A floor robot of 3.2 kg runs into furniture at 0.3 m/s. Its front bumper floats, and this part keeps the bumper on the chassis and guides it. Positions are from the robot's centre on the floor, in mm, with y rearward.

- The bumper must move 4 mm rearward and return to the centre. A push from the side must also become rearward travel, with only about 2 mm of sway.
- The chassis has two fixed posts, 6 mm in diameter, at (±80, -129).
- Two sprung levers on the chassis push the bumper forward.
- The bumper has seven columns for 2.2 mm screws, facing down at z 19.7, on radius 169.2 at 0°, ±29°, ±58° and ±86° from straight ahead.
- Height available: z 17.5 to 20, between the bottom cover's rests and the chassis floor, which ends at radius 161.
- The bumper's wall starts at radius 172. Sensors reach out to radius 158 near ±15.5° and ±69°.
- Yearly need: 50,000.

Only 2.5 mm of height is free, so the part is a flat strip 2 mm thick. It is an ABS moulding from a plain two-plate mould, because every feature goes straight through.

A half ring from radius 165 to 171.6 follows the bumper and takes its seven screws. When pushed back 4 mm it still clears the sensors by about 3 mm.

Two tabs carry V-shaped slots that lie on the chassis posts. The sprung levers push the bumper forward until each post sits in the point of its V, which centres the bumper. A push from the side makes the slanted edge slide along the post: 2 mm of sway costs 3.5 mm of rearward travel. The slot's far edge ends the stroke. Its corners have a radius of 3.15 mm, which leaves a 6 mm post 0.3 mm of play.

Two more tabs at the ends reach under the chassis floor, so the tips of the bumper can't lift.

CAD program (build123d, mm):

```python
"""Bumper strip."""

from functools import cache
from math import acos, atan2, cos, degrees, hypot, radians, sin, tan
from build123d import *

WALL = 2
DRAFT = 1
SMALL_CLEAR = 2.5
SIDES = (1, -1)  # left, right
BUMPER_TRAVEL = 4
BUMPER_SWAY = 2
STRIP_Z, STRIP_R, STRIP_SCREW_R, STRIP_ANGLES = 17.7, (165, 171.6), 169.2, (-86, -58, -29, 0, 29, 58, 86)
GUIDE_POST, END_TAB = (80, -129), (157, -6)


def outline(*corners):
    """A polygon; a corner given as (u, v, radius) is rounded."""
    points, edges, ends = [Vector(*c[:2]) for c in corners], [], []
    for k, corner in enumerate(corners):
        here = points[k]
        if len(corner) < 3:
            ends.append((here, here))
            continue
        back, ahead = (points[k - 1] - here).normalized(), (points[(k + 1) % len(points)] - here).normalized()
        half = radians(back.get_angle(ahead)) / 2
        ends.append((here + back * (corner[2] / tan(half)), here + ahead * (corner[2] / tan(half))))
        edges.append(Edge.make_three_point_arc(ends[k][0], here + (back + ahead).normalized() * corner[2] * (1 / sin(half) - 1), ends[k][1]))
    edges += [Edge.make_line(ends[k - 1][1], ends[k][0]) for k in range(len(ends)) if (ends[k - 1][1] - ends[k][0]).length > 1e-6]
    face = Face(Wire(edges))
    return face if face.normal_at().Z > 0 else -face


def rect(u0, u1, v0, v1, r=0):
    return outline(*[(u, v, r) if r else (u, v) for u, v in ((u0, v0), (u1, v0), (u1, v1), (u0, v1))])


def centred(w, h, r=0, at=(0, 0)):
    return rect(at[0] - w / 2, at[0] + w / 2, at[1] - h / 2, at[1] + h / 2, r)


def disc(d, at=(0, 0)):
    return Face(Wire.make_circle(d / 2, Plane(origin=(at[0], at[1], 0))))


def discs(d, places):
    return [disc(d, at) for at in places]


def polar(r, angle, at=(0, 0)):
    return at[0] + r * cos(radians(angle)), at[1] + r * sin(radians(angle))


def pair(x, *rest):
    """A place on the left, and its twin on the right."""
    return [(s * x, *rest) for s in SIDES]


def link(a, ra, b, rb):
    """The outline of a taut band round two circles."""
    way, spread = degrees(atan2(b[1] - a[1], b[0] - a[0])), degrees(acos((ra - rb) / hypot(b[0] - a[0], b[1] - a[1])))
    near, far = [polar(ra, way + t, a) for t in (spread, 180, -spread)], [polar(rb, way + t, b) for t in (-spread, 0, spread)]
    return Face(Wire([Edge.make_three_point_arc(*near), Edge.make_line(near[2], far[0]), Edge.make_three_point_arc(*far), Edge.make_line(far[2], near[0])]))


PLANES = {"Z": Plane.XY, "X": Plane.YZ, "Y": Plane.XZ}


def prisms(sketch, start, end, draft=DRAFT, along="Z"):
    """Extrudes sketches from start to end along an axis; the sides lean in by the draft. Along X a sketch is (y, z), along Y (x, z)."""
    sign = -1 if along == "Y" else 1
    base = PLANES[along].offset(sign * start)
    way, solids = base.z_dir * sign * (1 if end > start else -1), []
    for face in [f for s in (sketch if isinstance(sketch, list) else [sketch]) for f in s.faces()]:
        solid = Solid.extrude(face.moved(base.location), way * abs(end - start))
        if draft:
            solid = solid.draft([f for f in solid.faces() if abs(f.normal_at().dot(way)) < 0.5], Plane(base.origin, z_dir=way), draft)
        solids.append(solid)
    return solids


def pad(*args, **words):
    add(prisms(*args, **words))


def pocket(*args, **words):
    add(prisms(*args, **words), mode=Mode.SUBTRACT)


def pierce(sketch, start, end, along="Z"):
    """Openings in thin walls and holes for pins and screws, which need no draft."""
    pocket(sketch, start, end, 0, along)


STRIP_SCREWS = [polar(STRIP_SCREW_R, a - 90) for a in STRIP_ANGLES]


@cache
def make_bumper_strip():
    """Keeps the bumper on. Its V-shaped slots lie on two posts of the chassis: they centre it, and turn a push from the side into travel."""
    apex, ends = (0, -0.15), pair(BUMPER_SWAY, 0.15 - BUMPER_TRAVEL)
    slot = link(apex, 3.15, ends[0], 3.15) + link(apex, 3.15, ends[1], 3.15) + link(ends[0], 3.15, ends[1], 3.15)
    with BuildPart() as part:
        pad((disc(2 * STRIP_R[1]) - disc(2 * STRIP_R[0])) & rect(-180, 180, -180, 2), STRIP_Z, STRIP_Z + WALL, 0)
        tabs = [centred(18, 36, 3, (x, y - 9)) for x, y in pair(*GUIDE_POST)] + [centred(22, 14, 3, (x + 5 * x / abs(x), y)) for x, y in pair(*END_TAB)]
        pad([tab & disc(2 * STRIP_R[1] - 2) for tab in tabs], STRIP_Z, STRIP_Z + WALL, 0)
        pierce([slot.translate(at) for at in pair(*GUIDE_POST)] + discs(SMALL_CLEAR, STRIP_SCREWS), STRIP_Z, STRIP_Z + WALL)
    return part.part


result = make_bumper_strip()
```
